- Stiff backing for the foam bumper and its contact strip, round one end of a driverless carrier. Two per vehicle, 80 a year.
- Datum: middle of the body's end face, heights above the floor.
- Body: 600 mm wide, 30 mm corners. The base plate's edge lies between heights 45.7 and 52.
- Four steel lugs, 20 mm wide and 6.35 mm thick, reach out under the base plate at x ±60 and ±255. They end 0.5 mm outside the face.
- The bumper's side lengths, which come off separately, begin 37 mm back from the end face.
- Foam cushion: heights 34 to 69. The contact strip's plug, 6.5 mm in diameter, passes inward at x 26, height 61.5.
- A docking touch of about 100 N must close the strip, not bend its backing. Harder knocks should end in the base plate.

The strip only works against something that stays put, so the backing is flat bar, 5 × 34.9 mm in S235. Between two lugs 195 mm apart, 100 N bends it by about 0.2 mm.

It stands 0.5 mm off the body. A knock straight at a lug goes through the lug and its screw into the base plate. Between lugs a harder knock closes that gap, from about 250 N midway along the 195 mm, and the bar then leans on the plate's edge. For this it must cover the plate's height, which it does: it runs from 34 to 69 mm, the full height of the cushion.

The bar is bent round both corners with a 30.5 mm inside radius, parallel to the body, so foam and strip follow without a step. Its legs reach 36.5 mm back and stop just short of the side lengths, which can then come off alone.

The lugs are welded to its inner face. One 8 mm hole passes the strip's plug. Bar stock needs no tooling beyond the bender, and the welded ring is powder-coated as one piece.

The model, in CadQuery:

```python
"""Bumper ring. The front or rear length. Between its lugs, a hard knock presses it against the base plate's edge."""

import cadquery as cq

BODY_W, BODY_L, CORNER_R = 600, 866, 30
SEAM_Y, SEAM = 136, 0.5  # from the vehicle's middle to the cover over a wheel, and the gap between neighbouring lengths
COVER_W = 260
BUMPER_Z = 34
BUMPER_JOINT = SEAM_Y + COVER_W + SEAM / 2  # the side lengths come off alone and free the wheels
RING_T, RING_H, RING_GAP = 5, 34.925, 0.5  # flat bar
RING_OUT = RING_GAP + RING_T  # from the body's face
STRIP_PLUG_AT = (26, 61.5)
STRIP_HOLE = 8

RING_LEG = BODY_L / 2 - BUMPER_JOINT - SEAM / 2


def end_block(out):
    """A block round one end of the body, so far outside it, with the body's corners."""
    return (
        cq.Workplane("XY", origin=(0, -out, BUMPER_Z))
        .box(BODY_W + 2 * out, RING_LEG + out, RING_H, centered=(True, False, False))
        .edges("|Z and <Y")
        .fillet(CORNER_R + out)
    )


ring = (
    end_block(RING_OUT)
    .cut(end_block(RING_GAP))
    .copyWorkplane(cq.Workplane("XZ", origin=(STRIP_PLUG_AT[0], -RING_OUT, STRIP_PLUG_AT[1])))
    .hole(STRIP_HOLE)
)

result = ring
```
